Each end of a gantry's rail needs a cover that stops the trolley and keeps two guide rods from creeping out. Heights are from the rail's underside: the rail is 124 mm wide at its foot and 104 above, 45 high, with an open channel 57 wide whose floor is at 28; the 12 mm rods lie 50 to either side at 28; M6 threads are 36 to either side at 37. A rubber buffer, 15 mm across with an M4 stud 6 mm long, must stand on the centreline where the trolley's pin, spanning heights 35 to 50, meets it with up to 380 N. Dross must be swept out of the channel past the buffer. 1,200 a year.

One flat plate can do all three jobs, so I cut it by laser from 5 mm S235 and powder coat it. Its outline follows the rail's foot and then stands 56 mm to each side, which covers the rods to their outer edge.

The buffer's M4 thread is at 38 mm, on a tongue 22 mm wide. To each side of it a notch, 16 mm wide, is open at the top and reaches down to 27 mm. That is 1 mm below the channel's floor, so dross meets no sill except at the rounded corners.

The tongue is the weak place. The pin meets the buffer's upper part, about 13 mm above the tongue's root, which gives 380 x 13/(22 x 5²/6), about 54 MPa, far below yield. The plate's 5 mm takes nearly all of the buffer's stud. Two 6.6 mm holes at 36 mm take the M6 screws.

CAD program (CadQuery, mm):

```python
"""Rail end plate."""

import cadquery as cq

SIDES = (-1, 1)
CLEAR = {3: 3.4, 4: 4.5, 5: 5.5, 6: 6.6, 8: 9, 12: 13.5}
RAIL_FOOT = 62
RAIL_FOOT_H = 6
RAIL_WAIST = 14
CHANNEL_FLOOR = 28
ROD_D, RAIL_ROD = 12, (50, 28)
RAIL_PORT = (36, 37)
END_T, END_H, BUFFER_Z, SWEEP_X = 5, 48, 38, (11, 27)  # dross is swept out of the channel through a notch on each side of the buffer

half = [
    (RAIL_FOOT, 0),
    (RAIL_FOOT, RAIL_FOOT_H),
    (RAIL_ROD[0] + ROD_D / 2, RAIL_WAIST),
    (RAIL_ROD[0] + ROD_D / 2, END_H),
    (SWEEP_X[1], END_H),
    (SWEEP_X[1], CHANNEL_FLOOR - 1),
    (SWEEP_X[0], CHANNEL_FLOOR - 1),
    (SWEEP_X[0], END_H),
]
plate = (
    cq.Workplane("XZ")
    .polyline([*half, *[(-x, z) for x, z in half[::-1]]])
    .close()
    .extrude(END_T)
    .edges("|Y")
    .fillet(3)
)
ports = (
    cq.Workplane("XZ")
    .pushPoints([(s * RAIL_PORT[0], RAIL_PORT[1]) for s in SIDES])
    .circle(CLEAR[6] / 2)
    .extrude(END_T)
)
buffer_bore = cq.Workplane("XZ").center(0, BUFFER_Z).circle(4 / 2).extrude(END_T)

result = plate.cut(ports).cut(buffer_bore)
```
